Behind each mains inlet of a router sits a part with two jobs: it carries the hinge of a wire bail that holds the plug in, and it backs up the thin wall for the inlet's snaps. 40,000 a year.

Datum: the inlet's centre on the wall's outer face; x across, z up, y outward, in mm.

- Wall: 1 thick. Its opening is 27.5 x 20, with a notch on each side out to x ±17.4, 6.4 high. The notches should end up closed.
- Inlet: body 27.1 x 19.6, flange 31 wide and 3 thick outside. Its snaps, at both sides and 6 high, grip a panel 2 thick.
- Bail: 1.5 wire, legs at x ±15, ends turned outward to ±19.5 on an axis at y 4.2, z 0.
- A tug on the cord pulls each hinge outward with 15 N.
- No fasteners of its own.

The wall is 1 mm and the snaps want 2 mm, so a 1 mm frame behind the wall makes up the difference, and the inlet then clamps it in place. It is 38 x 26 mm with the inlet's own 27.5 x 20 mm opening.

Two lugs, 6 mm wide, are folded from the frame's sides and pass out through the notches. They and the frame close these but for gaps of 0.2 mm. Their inner faces stand at x 16.2, 0.7 mm clear of the flange.

Each lug has a 1.8 mm hole for the 1.5 mm wire, with 1.7 mm of metal beyond it. Pulled outward, the frame bears on the inside of the wall, so 15 N needs no screw or weld.

Galvanised steel, pierced and folded in a progressive die, suits these plain flanges.

The part in FreeCAD (millimetres):

```python
"""Bail bracket. A frame inside the rear wall, under the inlet's snaps; its two eyes stand out through the wall. The wall's outside is y = 0."""

import math

import FreeCAD as App
import Part
from FreeCAD import Vector

T, R = 1, 0.8  # sheet and inside bend radius
INLET_CUT = (27.5, 20)
EYE_X = 16.2
EYE_Y = 4.2
EYE_W = 6
EYE_L = 6.8
EYE_HOLE = 1.8
BRACKET = (38, 26)


def upright(width, height, x=0):
    """An upright block as thick as the frame, centred on x."""
    return Part.makeBox(width, T, height, Vector(x - width / 2, -2 * T, -height / 2))


root = EYE_X - R

inlet = upright(*INLET_CUT)  # IEC 60320 C14
inlet = inlet.makeFillet(1, [e for e in inlet.Edges if e.BoundBox.YLength > T / 2])
notch_x = (root + BRACKET[0] / 2) / 2
notches = [
    upright(BRACKET[0] / 2 - root, EYE_W + 2 * T, x) for x in (-notch_x, notch_x)
]
frame = upright(*BRACKET).cut(inlet)
for notch in notches:
    frame = frame.cut(notch)


def point(x, y):
    """A point of the eye's profile, on its lower side."""
    return Vector(x, y, -EYE_W / 2)


def bend(radius):
    """The point halfway round the bend."""
    d = radius * math.sqrt(0.5)
    return point(root + d, R - T - d)


start = point(root - T, -2 * T)
outer = [point(root, -2 * T), point(EYE_X + T, R - T)]
inner = [point(EYE_X, R - T), point(root, -T)]
end = point(root - T, -T)
profile = Part.Wire(
    [
        Part.LineSegment(start, outer[0]).toShape(),
        Part.Arc(outer[0], bend(R + T), outer[1]).toShape(),
        Part.LineSegment(outer[1], point(EYE_X + T, EYE_L)).toShape(),
        Part.LineSegment(point(EYE_X + T, EYE_L), point(EYE_X, EYE_L)).toShape(),
        Part.LineSegment(point(EYE_X, EYE_L), inner[0]).toShape(),
        Part.Arc(inner[0], bend(R), inner[1]).toShape(),
        Part.LineSegment(inner[1], end).toShape(),
        Part.LineSegment(end, start).toShape(),
    ]
)
eye = Part.Face(profile).extrude(Vector(0, 0, EYE_W))

hole = Part.makeCylinder(
    EYE_HOLE / 2, BRACKET[0], Vector(-BRACKET[0] / 2, EYE_Y, 0), Vector(1, 0, 0)
)

eyes = [eye, eye.mirror(Vector(0, 0, 0), Vector(1, 0, 0))]
result = frame.multiFuse(eyes).cut(hole).removeSplitter()
Part.show(result)
```
